The camera of a small gimbal needs a rear shell that also clamps its circuit board. Measure z forward from the pitch axis, x across and y up, both from the middle of the camera.

The front housing ends at z -4.5, where it is 22.4 x 18.2 mm with 4.5 mm corners and a 1.2 mm wall. The two should look like one body. The board is 0.8 mm thick and lies against the housing's bosses at z -3.4. Two 1.7 x 8 mm screws with 3.2 mm heads go through board and bosses at x 7, y -5.6 and x -7, y 5.6.

The camera tilts in front of a crossbar, so nothing may reach more than 13 mm from the pitch axis. Keep 2 mm free behind the board, and keep weight down, since it must be balanced. We build 60,000 a year.

Balance and the tilting room both ask for a shallow shell. It is 3.5 mm deep, from z -4.5 to -8, in PC-ABS with 1.2 mm walls, injection moulded in a two-plate mould. The outline repeats the housing's 22.4 x 18.2 mm at the seam. The rear edges are bevelled, and the corners pass within 12 mm of the pitch axis.

The floor's inside is at z -6.8, so 2.6 mm stay free behind the board.

At each screw a post rises to z -4.2, which is 0.3 mm past the seam and exactly the board's rear face. The same two screws therefore close the camera and clamp the board against the housing. Their heads sink into 3.4 mm wells down to z -5.5, with 1.3 mm of plastic under each head. The posts are trimmed to stay inside the housing's wall.

The model, in CadQuery:

```python
"""Camera back."""

import math
import cadquery as cq

WALL = 1.2
DRAFT = 0.75
SCREW_HOLE = 1.9
SCREW_WELL = 3.6  # room for a head
CAMERA_W = 22.4
CAMERA_H = 18.2
CAMERA_R = 4.5
CAMERA_SEAM = -4.5
CAMERA_BACK = -8
CAMERA_BOARD = -3.4
CAMERA_SCREWS = [(7, -5.6), (-7, 5.6)]


def slope(degrees):
    return math.tan(math.radians(degrees))


def outline(inset=0.0, z=0.0):
    """The camera's rounded outline at height z, set in by inset."""
    return (
        cq.Sketch()
        .rect(CAMERA_W - 2 * inset, CAMERA_H - 2 * inset)
        .vertices()
        .fillet(CAMERA_R - inset)
        .moved(cq.Location((0, 0, z)))
    )


def tiers(levels):
    """A solid through the outline at several levels (height, inset)."""
    return cq.Workplane("XY").placeSketch(*[outline(inset, z) for z, inset in levels]).loft(ruled=True)


def posts(d, z0, z1):
    """Round bosses or holes of diameter d at the screws, from z0 to z1."""
    return cq.Workplane("XY", origin=(0, 0, z0)).pushPoints(CAMERA_SCREWS).circle(d / 2).extrude(z1 - z0)


floor = CAMERA_BACK + WALL
shell = tiers([(CAMERA_SEAM, 0), (CAMERA_BACK + 0.5, 0.08), (CAMERA_BACK, 0.4)])
cavity = tiers([(CAMERA_SEAM, WALL), (floor, WALL + (CAMERA_SEAM - floor) * slope(DRAFT))])

result = (
    shell.cut(cavity)
    .union(posts(5.8, CAMERA_BACK + 0.8, CAMERA_SEAM))
    .union(posts(4.1, CAMERA_SEAM, CAMERA_BOARD - 0.8))
    .cut(posts(SCREW_WELL - 0.2, CAMERA_BACK - 1, CAMERA_SEAM - 1))
    .cut(posts(SCREW_HOLE, -10, 0))
)
```
